Design the lower front half of a delivery robot's white body. Datum: centre line and floor, front toward −y.

- Form, shared with the rear half that it meets at y = 0: radius 240 at z = 246, curving in to 214 at z = 490 and straight above.
- Foot: stands on a ring at z = 246, whose lip, 236 in radius, rises 5 mm inside.
- Sides: rails with faces at x = ±209.5, M3 threads at y = −9, z = 500 and 612.
- Top: level seam at z = 632. The side panels stand on it and need locating from behind; one may bring down 200 N. Each has a hook of its own that reaches 8 mm down behind the wall, between x = 156 and 172 on its side.
- Door: passes behind the middle of the top edge at radius 194, widening to 196 at z = 632.
- Black front panel: 2.5 mm thick, radius 203, top near z = 627, bonded in. Seen from the side its edge runs through (y, z) = (−240, 326), (−203, 406), (−171, 502) and (−149, 632). A camera at z = 450 looks out through it.

2,000 a year.

A visible double-curved half shell at this volume is a moulding. I use white ABS with a 3.7 mm wall, drawn toward the front. The screw holes point sideways, across that draw, so they are drilled afterwards.

The black panel lies in a bevelled recess. There the shell's outer face drops back by the panel's thickness and leaves a 2.5 mm ledge to bond to. Inside the ledge a large opening gives the camera its view. Its lower corners lie at (x, z) = (±33, 416) and (±73, 448), so that the panel overlaps the shell by at least 3.5 mm there. With these corners 3 mm further out and 2 mm lower, the overlap from z = 417 to 450 would be about 1 mm or less, and only 0.4 mm at the narrowest, which is too little to bond. Above the panel a white sill 5 mm high and 5 mm thick remains. Its inner face, at radius 198, clears the door by 4 mm, and by 2 mm at the very top.

Pads behind the seam edges reach in to the rails' faces, and countersunk M3 screws pull them tight. The edge stands 0.3 mm back from the seam's middle, so the halves never fight each other.

At both outer ends of the top edge a lip 2.4 mm thick rises 8 mm behind the side panels and keeps them flush. The load from a side panel passes straight down the wall.

CAD program (CadQuery, mm):

```python
"""Front shell."""

import cadquery as cq

SIDES = (1, -1)
CLEAR = {3: 3.4, 4: 4.5, 5: 5.5, 6: 6.6}  # ISO 273 clearance holes
WALL = 3
BODY_WALL = 3.7
SEAM = 0.3  # each panel stands back from a seam's middle
BAND_TOP = (240, 246)
BODY_R, FLARE_Z = 214, 490
SILL_Z, SILL_H = 632, 5
SCOOP = [(-240, 326), (-203, 406), (-171, 502), (-149, 632), (-143, 760), (-141, 900)]  # side view of the bevel round door and fascia: y, z
FASCIA_R, FASCIA_T = 203, 2.5
RAIL_X = 209.5
RAIL_W = 30
SEAM_SCREW_Y = 9
LOW_SCREWS = (500, 612)
LAP_T, LAP_H, LAP_FROM = 2.4, 8, (175, -30)  # the front shell's lip behind each flank
LAP_R = BODY_R - BODY_WALL - SEAM
TOP_Z = 940
FAR = 600


def outline(*corners):
    """A sketch through corners (x, y, radius)."""
    points = [c[:2] for c in corners]
    sketch = cq.Sketch().polygon(points + points[:1])
    for x, y, r in corners:
        sketch = sketch.reset().vertices(cq.selectors.NearestToPointSelector((x, y, 0))).fillet(r)
    return sketch.reset()


def block(x=(-FAR, FAR), y=(-FAR, FAR), z=(-FAR, 2 * FAR)):
    (x0, x1), (y0, y1), (z0, z1) = sorted(x), sorted(y), sorted(z)
    return cq.Workplane("XY", origin=(x0, y0, z0)).box(x1 - x0, y1 - y0, z1 - z0, centered=False)


def turned(*corners):
    """A round piece from its half section: radius, z."""
    return cq.Workplane("XZ").polyline(corners).close().revolve(360, (0, 0), (0, 1))


def column(inset=0):
    """The body's round form: a cylinder that flares out to the ring at its foot."""
    foot, waist = (BAND_TOP[0] - inset, BAND_TOP[1]), (BODY_R - inset, FLARE_Z)
    return (
        cq.Workplane("XZ")
        .moveTo(0, TOP_Z + 100)
        .lineTo(waist[0], TOP_Z + 100)
        .lineTo(*waist)
        .tangentArcPoint(foot, relative=False)
        .lineTo(0, foot[1])
        .close()
        .revolve(360, (0, 0), (0, 1))
    )


def scoop(inset=0):
    """All that lies in front of the bevel."""
    line = [(y + inset, z) for y, z in SCOOP]
    return (
        cq.Workplane("YZ")
        .workplane(offset=-FAR / 2)
        .spline(line)
        .lineTo(-FAR, line[-1][1])
        .lineTo(-FAR, line[0][1])
        .close()
        .extrude(FAR)
    )


def drum(r, low=0, top=2 * FAR):
    return cq.Workplane("XY").workplane(offset=low).circle(r).extrude(top - low)


def front_body(inset=0):
    """The column with the recess for the fascia."""
    return column(inset).cut(scoop(inset).cut(drum(FASCIA_R - inset * 2 * FASCIA_T / BODY_WALL)))


def lap(way):
    """A lip all the way round that crosses the level seam, upward or downward, from a root on the wall."""
    inner, wall, root, tip = LAP_R - LAP_T, BODY_R - BODY_WALL / 2, SILL_Z - way * WALL, SILL_Z + way * LAP_H
    return turned((inner, root), (wall, root), (wall, SILL_Z), (LAP_R, SILL_Z), (LAP_R, tip - way * 2), (LAP_R - 1, tip), (inner, tip))


def fascia_opening():
    """The hole in the front shell behind the fascia; a ledge stays all round."""
    side = [(128, SILL_Z - SILL_H - 8, 8), (118, 555, 150), (100, 495, 90), (73, 448, 60), (33, 416, 50)]
    return outline(*[(-x, z, r) for x, z, r in side], *side[::-1])


shell = (
    front_body()
    .cut(front_body(BODY_WALL))
    .intersect(block(y=(-FAR, -SEAM), z=(0, SILL_Z)))
    .cut(scoop(-0.5).cut(drum(FASCIA_R - FASCIA_T)).intersect(block(z=(0, SILL_Z - SILL_H))))  # seat of the fascia
    .cut(cq.Workplane("XZ").placeSketch(fascia_opening()).extrude(FAR))
)
for side in SIDES:
    for z in LOW_SCREWS:
        pad = block((side * RAIL_X, side * FAR), (-SEAM, -(RAIL_W / 2 + 6)), (z - 8, z + 8))
        shell = shell.union(pad.intersect(drum(BODY_R - 1)))
    flank = cq.Plane((side * (BODY_R + 0.5), -SEAM_SCREW_Y, 0), (0, side, 0), (side, 0, 0))
    shell = (
        shell.copyWorkplane(cq.Workplane(flank))
        .pushPoints([(0, z) for z in LOW_SCREWS])
        .cskHole(CLEAR[3], 2 * 4.36, 90, depth=7)  # ISO 10642 M3
    )
    shell = shell.union(lap(1).intersect(block((side * LAP_FROM[0], side * FAR), (-FAR, LAP_FROM[1]))))

result = shell
```
